The auger of a clay extruder pushes upward against its bearings, and this part holds them down in their housing.

- Housing: a round collar, 34 mm across. A 1 mm chamfer leaves its flat face 32 mm across, with eight M3 threads on a 12.7 mm radius, 45° apart.
- Bearing, flush with that face: outer ring from 10.4 to 13 mm diameter, which must be held. The inner ring, up to 7.6 mm, turns and must stay free.
- A 5 mm shaft passes through the middle.
- Four of the threads also take hexagon posts, 5.5 mm across flats, which stand on this part and carry the motor. They need an even, hard seat.
- Thrust: up to 120 N, at 10 bar in the 12.4 mm auger bore.
- Clay water may reach it.
- 2,000 a year.

A flat ring does everything asked, so it is pierced and blanked from stainless strip and tumbled to take off the burr.

The middle hole is 9 mm. It covers the bearing's whole outer ring and clears the turning inner ring by 0.7 mm all round. The outside follows the housing's 34 mm collar, which leaves 2.6 mm of metal beyond the 3.4 mm screw holes.

Thickness comes from bending. Across a diameter through two screws, half the thrust, 60 N, acts over 2/π × (12.7 − 5.85) = 4.4 mm, the distance between the centres of the two half circles of force: 263 N mm on 18.2 mm of metal. At 1 mm that is 87 MPa, well under the steel's yield of some 205. At 0.5 mm it would be about 350 MPa, and the plate would stay bent.

The model, in OpenSCAD:

```openscad
// Seal plate. Lies under the motor's posts, and takes the auger's thrust from the outer rings of its bearings.

$fn = 96;

eps = 0.01;

clear_3 = 3.4;

extruder_collar = 17;
extruder_post = 9;
extruder_plate = 1;

auger_shoulder = 3.8;

module posts() {
    for (x = [-extruder_post, extruder_post], y = [-extruder_post, extruder_post])
        translate([x, y, 0])
            children();
}

module plate_screws() {
    rotate([0, 0, 45])
        posts()
            children();
}

module screw_hole() {
    translate([0, 0, -eps])
        cylinder(d = clear_3, h = extruder_plate + 2 * eps);
}

difference() {
    cylinder(r = extruder_collar, h = extruder_plate);
    translate([0, 0, -eps])
        cylinder(r = auger_shoulder + 0.7, h = extruder_plate + 2 * eps);
    posts() screw_hole();
    plate_screws() screw_hole();
}
```
